- Cross member of the ladder-shaped handle by which an operator steers a hanging glass lifter; he also grips it.
- It joins two parallel steel tubes, 22 mm outside with 4 mm walls, whose axes are 224 mm apart. Datum: midway between them.
- The joint must be closed all round, so that no water sits in a gap.
- Load: 300 N by hand, anywhere along it, in any direction.
- Gloved hands, wet glass, indoor workshop.
- 240 a year, all alike.

The hand load is small: 300 N in the middle of 224 mm gives 17 N m. I use the same 22 x 4 mm steel tube as the neighbours, so the shop stocks one size. It sees 19 MPa, it suits a gloved hand, and the thick wall is easy to weld.

The tube is sawn to 214 mm and each end is notched to a 22.3 mm round, which fits over the side tube for a weld all round. A full notch would run out into thin, sharp horns. I stop the ends 5 mm short of the side tube's axis, so the horns are blunt, about 1 mm wide, and do not burn away.

Welding closes both ends, and the hot air inside would blow through the last bit of seam. A 3 mm hole in the middle of one side lets it out.

The part in CadQuery (millimetres):

```python
"""Rung."""

import cadquery as cq

WELD_GAP = 0.3
LEG_X = 112
HANDLE_D = 22
HANDLE_WALL = 4
RUNG_SHORT, VENT_D = 5, 3  # a rung's horns end this far from the side tube's axis

tube = (
    cq.Workplane("YZ", origin=(-(LEG_X - RUNG_SHORT), 0, 0))
    .circle(HANDLE_D / 2)
    .circle(HANDLE_D / 2 - HANDLE_WALL)
    .extrude(2 * (LEG_X - RUNG_SHORT))
)
legs = (
    cq.Workplane("XY", origin=(0, 0, -HANDLE_D))
    .pushPoints([(-LEG_X, 0), (LEG_X, 0)])
    .circle((HANDLE_D + WELD_GAP) / 2)
    .extrude(2 * HANDLE_D)
)
vent = (
    cq.Workplane("XY", origin=(0, 0, HANDLE_D / 2))
    .circle(VENT_D / 2)
    .extrude(-(HANDLE_WALL + 1))
)

result = tube.cut(legs).cut(vent)
```
